Ten bricks are squeezed at once between two rows of fingers, and they differ in length by up to 5 mm. This layer, one at each end of every brick, has to even out the grip.

- It is bonded between a steel plate and a rubber tread, both 76 wide and 95 high.
- Four screw tips stand 1 mm out of the plate, at 19 each side of the centreline and at heights 19 and 76 from the bottom edge.
- A brick in a full row is pressed with 188 N; a short one must still get 65 N.
- A brick's end is 120 wide and 65 high, so it covers the full width but only 65 of the 95.
- The finger behind adds about 1 mm of give at 188 N.

It works in brick dust and is thrown away with the tread when worn. 240 a year.

What counts is how far the two layers and the two fingers on a brick give before the full 188 N is reached: it must exceed the 5 mm spread by enough to press a short brick with 65 N. I choose a soft closed-cell sponge rubber, 20 kPa at a quarter's squeeze, 10 mm thick. I estimate 4.1 mm under 188 N, so about 8 mm for the pair and 10 mm with the fingers. A brick 5 mm short keeps 5 mm of that, about 2.1 mm in each sponge, which takes some 16 kPa, or 80 N over 76 x 65. Half the thickness would give about 4 mm, or 6 mm with the fingers, and leave the short brick some 30 N, too little. The force left on the shortest brick is still to be tested.

Closed cells keep dust and water out of the body. The outline is that of plate and tread. Four 8 mm holes clear the M6 screw tips. It is laser-cut from sheet, so it needs no tool of its own.

The model, in build123d:

```python
"""Pad sponge, lying flat: Y is the height above the bottom edge."""

from build123d import *

PAD_W = 76
PAD_H = 95
PAD_PLATE_R = 1
SPONGE_T = 10  # closed-cell sponge rubber, 20 kPa at a quarter's squeeze (ASTM D1056 2A1)
PAD_SCREW_X = 38
PAD_SCREW_Z = 57
PAD_HOLE = 8
SIDES = (-1, 1)


def grid(across, along, x=0, y=0):
    """The four corners of a hole pattern."""
    return [(x + i * across / 2, y + j * along / 2) for i in SIDES for j in SIDES]


PAD_HOLES = grid(PAD_SCREW_X, PAD_SCREW_Z, y=PAD_H / 2)

with BuildPart() as sponge:
    with BuildSketch():
        RectangleRounded(PAD_W, PAD_H, PAD_PLATE_R, align=(Align.CENTER, Align.MIN))
    extrude(amount=SPONGE_T)
    with Locations(*PAD_HOLES):
        Hole(PAD_HOLE / 2)

result = sponge.part
```
